- Holds one end of an overhead robot track to a concrete wall.
- Datum: midway between the two beams, at the height of their undersides.
- Beams: box tubes 150 mm wide and 200 mm high, centred at x = ±320, ending square against the plate.
- A cross plate joins the beams 133 mm in front of the wall plate, from x = −245 to 245 and from z = 0 to 198. Drill and spanner must get past it.
- Loads: 8.7 kN down; 18 kN off the wall when the carriage strikes its far buffer.
- The hall's earth conductor ends here, on an M8 screw.
- Dry wall, coolant mist in the air.
- Needed: 40 a year.

The plate must spread two beam ends over enough anchors, all of them reachable after welding. It is cut by laser from 20 mm S235, with 22 mm holes for M20 anchors.

Twelve anchors share the load: 18/12 = 1.5 kN of pull and 0.7 kN of shear each, on average. Four sit 65 mm below the beams, six 95 mm above them, and two outside the beams at x = ±436. None hides behind the cross plate.

The top row bears more than the average, since the beams are welded on and bend the plate as they sag. Track, carriage and arm weigh about 13 kN over a span of 4.3 m; clamped here and only propped at the far end, that makes up to about 3/16 × 13 × 4.3 = 10.5 kN m. The six top anchors stand 405 mm above the plate's lower edge, so each takes 10.5/0.405/6 = 4.3 kN more. Choose the anchors for 6 kN of pull each, not for 1.5.

The anchors' places make the outline 950 mm wide and 445 mm high. The lower corners hold no anchor, so they are cut away on a slope that still leaves about 17 mm below each tube's outer corner for the weld.

The earth thread is blind, 12 mm deep, on the room side at the top centre.

CAD program (build123d, mm):

```python
"""Wall plate. y is the height over the hall's floor, and the brief's datum lies at y = 2550; z = 0 is the room side, z = 20 the wall side."""

import math
from dataclasses import dataclass
from build123d import *

LEAD_IN = 0.6
X, Y, Z = Vector(1, 0, 0), Vector(0, 1, 0), Vector(0, 0, 1)
METRIC = {3: (0.5, 3.4, 5.5, 2.5, 6.5), 4: (0.7, 4.5, 7, 3, 8), 5: (0.8, 5.5, 8.5, 4, 10), 6: (1, 6.6, 10, 5, 11), 8: (1.25, 9, 13, 6, 14),
          10: (1.5, 11, 16, 8, 18), 12: (1.75, 13.5, 18, 10, 20), 16: (2, 17.5, 24, 14, 26), 20: (2.5, 22, 30, 17, 40)}


def facing(way, at=(0, 0, 0), x=None):
    """The plane through a point that looks a given way."""
    return Plane(at, x_dir=x or (Y if abs(way.X) > 0.9 else X), z_dir=way)


@dataclass
class Holes:
    """Like holes whose mouths look one way. kind: drill, tap, ream or bore; head: a counterbore's diameter and depth; cone: the depth of the drill's point."""
    spots: list
    way: Vector
    d: float
    depth: float
    kind: str = "drill"
    through: bool = False
    head: tuple = (0, 0)
    fine: float = 0
    lead: tuple = (LEAD_IN, 45)
    cone: float = 0

    def __post_init__(self):
        self.spots = [Vector(p) for p in self.spots]

    @property
    def pitch(self):
        return self.fine or METRIC[self.d][0]

    def seats(self):
        """Where the heads of screws bear."""
        return [Location(facing(self.way, p - self.way * self.head[1])) for p in self.spots]

    def threads(self, male=False):
        return [{"male": male, "d": self.d, "pitch": self.pitch, "from": p, "to": p - self.way * self.depth} for p in self.spots]


def tapped(spots, way, size, depth, through=False, fine=0):
    return Holes(spots, way, size, depth, "tap", through, fine=fine)


def outline(points):
    """A closed sketch through corners (u, v) or rounded corners (u, v, radius)."""
    with BuildSketch() as sketch:
        corners = [p[:2] for p in points]
        clockwise = sum(a[0] * b[1] - b[0] * a[1] for a, b in zip(corners, corners[1:] + corners[:1])) < 0
        Polygon(*(corners[::-1] if clockwise else corners), align=None)
        for p in points:
            if len(p) > 2:
                fillet(sketch.vertices().sort_by_distance((p[0], p[1], 0))[0], p[2])
    return sketch.sketch


def turned(profile, on=Plane.XY, mode=Mode.ADD):
    """Revolves corners (radius, height) about the normal of a plane."""
    section = Plane(on.origin, x_dir=on.x_dir, z_dir=-on.y_dir)
    return revolve(section * outline(profile), Axis(on.origin, on.z_dir), mode=mode)


def raised(sketch, z0, z1, on=Plane.XY, taper=0, mode=Mode.ADD):
    """Extrudes a sketch from one height over a plane to another."""
    return extrude(on.offset(z0) * sketch, abs(z1 - z0), dir=on.z_dir * math.copysign(1, z1 - z0), taper=taper, mode=mode)


def cutter(h):
    """The room that one hole takes, below z = 0."""
    r, over = h.d / 2, 0.5
    end = -h.depth - over * h.through
    if h.head[0]:
        mouth = [(h.head[0] / 2, over), (h.head[0] / 2, -h.head[1]), (r, -h.head[1])]
    elif h.kind in ("bore", "ream"):
        width, angle = h.lead
        mouth = [(r + width, over), (r + width, 0), (r, -width / math.tan(math.radians(angle)))]
    else:
        mouth = [(r, over)]
    floor = [(r, end), (0, end - h.cone)]
    if h.kind == "tap" and not h.through:
        core, deeper = (h.d - h.pitch) / 2, end - 3 * h.pitch
        floor = [(r, end), (core, end), (core, deeper), (0, deeper)]
    with BuildPart() as part:
        turned([(0, over), *mouth, *floor])
    return part.part


def drill(*groups):
    add([room.moved(Location(facing(h.way, p))) for h, room in zip(groups, map(cutter, groups)) for p in h.spots], mode=Mode.SUBTRACT)


def plate(sketch, thickness, *holes):
    with BuildPart() as part:
        raised(sketch, 0, thickness)
        drill(*holes)
    return part.part


H_Z = 2385
H_H = 165
BEAM = (150, 200, 8, 14, 4500)  # width, height, wall, corner radius, length
BEAM_Z = H_Z + H_H
BEAM_TOP = BEAM_Z + BEAM[1]
HEAD_T = 20
WALL_EARTH = tapped([(0, BEAM_TOP + 95, 0)], -Z, 8, 12)
WALL_PLATE = [(s * x, z, 20) for s in (1, -1) for x, z in ((210, BEAM_Z - 110), (410, BEAM_Z - 10), (475, BEAM_Z + 100), (475, BEAM_TOP + 135))[::s]]
WALL_SPOTS = [(55, BEAM_Z - 65), (165, BEAM_Z - 65), (436, BEAM_Z + 140), *((x, BEAM_TOP + 95) for x in (110, 275, 436))]  # a drill reaches each past the cross plate
WALL_HOLES = Holes([(s * x, z, HEAD_T) for x, z in WALL_SPOTS for s in (-1, 1)], Z, 22, HEAD_T, through=True)

result = plate(outline(WALL_PLATE), HEAD_T, WALL_HOLES, WALL_EARTH)
```
